Carrier of a paint edger's replaceable pad. Datum: centre of the head's underside, Y forward, Z up.

- Slides on from the rear, by hand, and must stay on under 15 N of drag in any direction.
- Side rails: top at Z 3.5. A bead of 1.84 mm radius runs along each, centred at X ±62.5, Z 2.04, from Y -44 to 32.
- Stops: two lugs, 0.5 mm deep, rear faces at Y 33.5, X ±57 to ±62.
- Tooth: 8 mm wide, 0.8 mm deep, square front face at Y 45.2, 30° ramp behind it.
- The head's front edge is at Y 47.5; a thumb can reach the pad there.
- Below: a soft cushion, 124 × 92 mm, with its front edge at Y 49.
- Push on the wall: 30 N.
- Wet with emulsion.
- 200,000 a year; it is thrown away with the pad, so it must be cheap.

A throwaway piece should be sheet: 0.5 mm rigid PVC, cut in one stroke with its window, then curled hot along both sides.

The lips are 79.5 mm long. They curl round the beads at 2.04 mm inside radius, 0.2 mm clear, and a 4 mm leg dips 8° onto each rail. They are formed tighter than they sit, so they pinch. The plate's front edges beside the tongue meet the stops.

In front, a tongue 112 mm wide runs on to Y 48.5. Its 10 × 3.5 mm window drops over the tooth with 0.3 mm of play, and a 3 mm web remains in front. At 15 N the tooth bears with 15/(8 × 0.5) = 3.75 MPa, and the web sees 5 MPa of shear.

The tongue has no lips, so a thumb can bend it down. At 6° the web drops about 1.2 mm and clears the 0.8 mm tooth. Being so thin, it also lifts off easily when the pad is off the wall; there the lips' pinch must hold it.

The model, in OpenSCAD:

```openscad
/*
Pad backing. Z starts at its own underside, so the head's underside, the brief's datum, is at Z 0.5 here.

The lips are drawn as they sit on the rails; formed, they curl 8° further.
*/

$fn = 96;

BACKING_T = 0.5;
PAD_CORNER = 2;
// the lipless front, which a thumb bends down
TONGUE_W = 112;
TONGUE_FRONT = 48.5;
LIP_REAR = -46;
LIP_FRONT = 33.5;
// each lip curls over and dips onto its rail
LIP_DIP = 8;
LIP_LEG = 4;
// in the tongue, for the base's catch
WINDOW_W = 10;
WINDOW_L = 3.5;
WINDOW_WEB = 3;
WINDOW_CORNER = 0.5;
BASE_W = 125;
RAIL_H = 3.5;
LIP_R = (RAIL_H + LIP_LEG * sin(LIP_DIP)) / (1 + cos(LIP_DIP));
WINDOW_FRONT = TONGUE_FRONT - WINDOW_WEB;

// Point on the right lip's curl, in the XZ profile.
function curl(radius, angle) = [
    BASE_W / 2 + radius * cos(angle),
    BACKING_T + LIP_R + radius * sin(angle)
];

module rounded_rect(size, r) {
    offset(r = r) offset(delta = -r) square(size, center = true);
}

// Right half of the XZ profile, from the centreline to the lip's end
module half_profile() {
    sweep = 180 + LIP_DIP;
    steps = ceil($fn * sweep / 360);
    leg = LIP_LEG * [cos(180 + LIP_DIP), sin(180 + LIP_DIP)];

    polygon([
        [0, 0],
        [BASE_W / 2, 0],
        for (i = [1 : steps]) curl(LIP_R + BACKING_T, -90 + sweep * i / steps),
        curl(LIP_R + BACKING_T, 90 + LIP_DIP) + leg,
        curl(LIP_R, 90 + LIP_DIP) + leg,
        for (i = [steps : -1 : 1]) curl(LIP_R, -90 + sweep * i / steps),
        [BASE_W / 2, BACKING_T],
        [0, BACKING_T]
    ]);
}

module backing() {
    translate([0, LIP_FRONT, 0])
        rotate([90, 0, 0])
            linear_extrude(height = LIP_FRONT - LIP_REAR)
                union() {
                    half_profile();
                    mirror([1, 0]) half_profile();
                }
}

module window() {
    translate([0, WINDOW_FRONT - WINDOW_L / 2])
        rounded_rect([WINDOW_W, WINDOW_L], WINDOW_CORNER);
}

module tongue() {
    linear_extrude(height = BACKING_T)
        difference() {
            translate([0, TONGUE_FRONT / 2])
                rounded_rect([TONGUE_W, TONGUE_FRONT], PAD_CORNER);
            window();
        }
}

union() {
    backing();
    tongue();
}
```
